Something must hold a 12 mm square bar down on a rotating hub without drilling it. The bar carries an unbalanced mass, and its root sees up to 14 N m, reversing as the robot steps.

Datum: the hub's top face and the rotor axis, x along the bar.
- The bar lies in a hub groove and stands 9 mm above the datum.
- The hub is 58 mm across and has four M4 threads at x = ±20, y = ±10.5.
- Four M3 heads lie sunk in the hub, just below the datum.
- A mass slides along the bar. It should be able to come within 45 mm of the axis, and this part stops it there.
- The bar comes off now and then with hand tools.

Dry indoor use; one piece a year.

The grip has to come from squeezing, since a hole at the root would weaken the bar where it bends most. The clamp is a saddle with a groove 12.2 mm wide and 8.5 mm deep. The bar stands 9 mm high, so 0.5 mm stays open over the hub and the whole screw force goes into the bar.

Over the bar 5 mm of metal remains, in a total height of 13.5 mm. The middle is 30 mm wide over a length of 50 mm, to give the four screws and their heads a seat beside the bar.

From there the clamp tapers to 16 mm at its ends, 41 mm from the axis. It thus holds the bar's top beyond the hub's edge, and its end face stops the sliding mass.

It is milled from 6061 flat bar in two set-ups, one for the outline and one for the groove.

The part in CadQuery (millimetres):

```python
"""Arm clamp. z = 0 is its underside, 0.5 mm above the hub's top face."""

import cadquery as cq

LEAD_IN = 0.5
CLEAR = {2.5: 2.9, 3: 3.4, 4: 4.5, 5: 5.5}
HUB_GROOVE = 3
ARM_W = 12  # undrilled from the hub to the weight: walking bends its root by 25 MPa each way, and by 50 with the payload
ARM_GROOVE_W = ARM_W + 0.2
ARM_BOLTS = (40, 21)  # four, beside the bar
ARM_CLAMP = (82, 16, 13.5)  # long, wide at its ends, high
ARM_CLAMP_EARS = (50, 30)  # long, wide
ARM_CLAMP_GAP = 0.5  # over the hub, so that the bolts squeeze the bar
ARM_CLAMP_GROOVE = ARM_W - HUB_GROOVE - ARM_CLAMP_GAP
UP = (True, True, False)


def arm_clamp_outline():
    (length, width, _), (ears_l, ears_w) = ARM_CLAMP, ARM_CLAMP_EARS
    side = [(length / 2, width / 2), (ears_l / 2, ears_w / 2), (-ears_l / 2, ears_w / 2), (-length / 2, width / 2)]
    return cq.Workplane("XY").polyline(side + [(-x, -y) for x, y in side]).close()


length, _, height = ARM_CLAMP
clamp = (
    arm_clamp_outline()
    .extrude(height)
    .edges("|Z")
    .fillet(1.5)
    .faces(">Z")
    .edges()
    .chamfer(LEAD_IN)
    .cut(cq.Workplane("XY").box(length, ARM_GROOVE_W, ARM_CLAMP_GROOVE, centered=UP))
    .faces(">Z")
    .workplane(origin=(0, 0, height))
    .rarray(*ARM_BOLTS, 2, 2)
    .hole(CLEAR[4])
)

result = clamp
```
